A robotic mower has an emergency stop on its top, and this part is what the hand hits; 4,000 are needed a year. It sits in a round cup 43.2 mm wide at its floor and 5 mm deep, over a switch whose bezel is 20 mm across and stands 2 mm above that floor, and it is fixed to the switch's 10 mm plunger, which ends 8 mm above the floor at rest and travels 2 mm down. It must be found at a glance and pressed with a palm, it stands in sun and rain, and a kick must not go through the plunger alone.

A palm needs a broad target, so the cap fills the cup: 42 mm across, with 0.6 mm of clearance all round. Its top stands 10 mm above the cup's floor, 5 mm proud of the surface around it.

It is moulded in red ASA, which keeps its colour in the sun. The top is 2 mm thick and falls 1 mm from the middle to the rim, so water runs off.

Underneath, a socket 10.1 mm wide and 2.8 mm deep takes the plunger, which is bonded in. The socket ends 5.2 mm above the floor and so stays 1.2 mm clear of the bezel when pressed.

The skirt ends 2.3 mm above the floor. After the full 2 mm stroke 0.3 mm remains, so the switch always reaches its end. A harder blow bends the cap through that gap, and the skirt then lands on the cup's floor and carries the load.

The part in CadQuery (millimetres):

```python
"""Stop cap. Its skirt lands on the lid just after the switch has opened, and takes a blow off the plunger."""

import math
import cadquery as cq

DRAFT = 1
STOP_D = 42
STOP_Z = 253
STOP_TOP = 263
STOP_STROKE = 2

r, top, foot = STOP_D / 2, STOP_TOP - STOP_Z, STOP_STROKE + 0.3
taper = 2.8 * math.tan(math.radians(DRAFT))

cap = (
    cq.Workplane("XZ")
    .polyline([
        (0, top), (8, top), (r - 0.2, top - 1), (r, foot),
        (r - 1.8, foot), (r - 2, top - 2.8), (8, top - 2),
        (13 / 2 + taper, top - 2), (13 / 2, top - 4.8),
        (10.1 / 2, top - 4.8), (10.1 / 2, top - 2), (0, top - 2),
    ])
    .close()
    .revolve(360, (0, 0, 0), (0, 1, 0))
)
cap = cap.edges("%CIRCLE").filter(lambda e: abs(e.Center().z - (top - 1)) < 0.01).fillet(2.5)
cap = cap.edges("%CIRCLE").filter(lambda e: abs(e.Center().z - (top - 2.8)) < 0.01).fillet(1)

result = cap
```
